- Holds a servo at a fixed distance under the base plate of a rover's claw. Four are used, one at each corner of the servo's flange.
- Datum: the underside of the 2 mm base plate. The servo's flange, 2.5 mm thick, starts 11 mm below it.
- Holes for M3 screws: 3.2 mm in the plate, 4.2 mm in the flange, on a common axis. Screws can only be put in from the outer sides, above the plate and below the flange.
- The servo's case stands 3.65 mm from that axis.
- Load: 11 N sideways on each, when the servo stalls with 1.08 N m.
- Four a year.

The screws come from opposite ends and there is no room for nuts between, so the spacer is a pillar tapped M3 right through. It is 11 mm long, the given gap. An M3 × 6 screw enters 4 mm from the plate's side and 3.5 mm from the flange's, so the two never meet.

The diameter lies between two limits. It must be larger than the flange's 4.2 mm hole to have a seat, and smaller than 7.3 mm to miss the servo's case. At 5.5 mm it clears the case by 0.9 mm and leaves 1.25 mm of wall round the thread. The seat on the flange is narrow, 0.65 mm all round, so the screws there are tightened gently and secured with thread lock.

Strength isn't an issue: 11 N on an 11 mm pillar gives about 8 MPa. I turn it from 6061-T6 bar, which makes both ends square and all four equal in length.

CAD program (FreeCAD, mm):

```python
"""Servo spacer. It stands on the servo's flange at z = 0; the base plate's underside is z = 11."""

import FreeCAD as App
import Part
from FreeCAD import Vector

M3 = 3
SHEET_T = 2
FLANGE_Z = 26.5
FLANGE_T = 2.5
HORN_TOP = 45
BUSH_SEAT_L = 3
LINK_Z = SHEET_T / 2 + BUSH_SEAT_L
SPACER_D, SPACER_L = 5.5, HORN_TOP - FLANGE_Z - FLANGE_T - LINK_Z - SHEET_T / 2


def make_servo_spacer():
    spacer = Part.makeCylinder(SPACER_D / 2, SPACER_L)
    return spacer.cut(Part.makeCylinder(M3 / 2, SPACER_L))


result = make_servo_spacer()
Part.show(result)
```
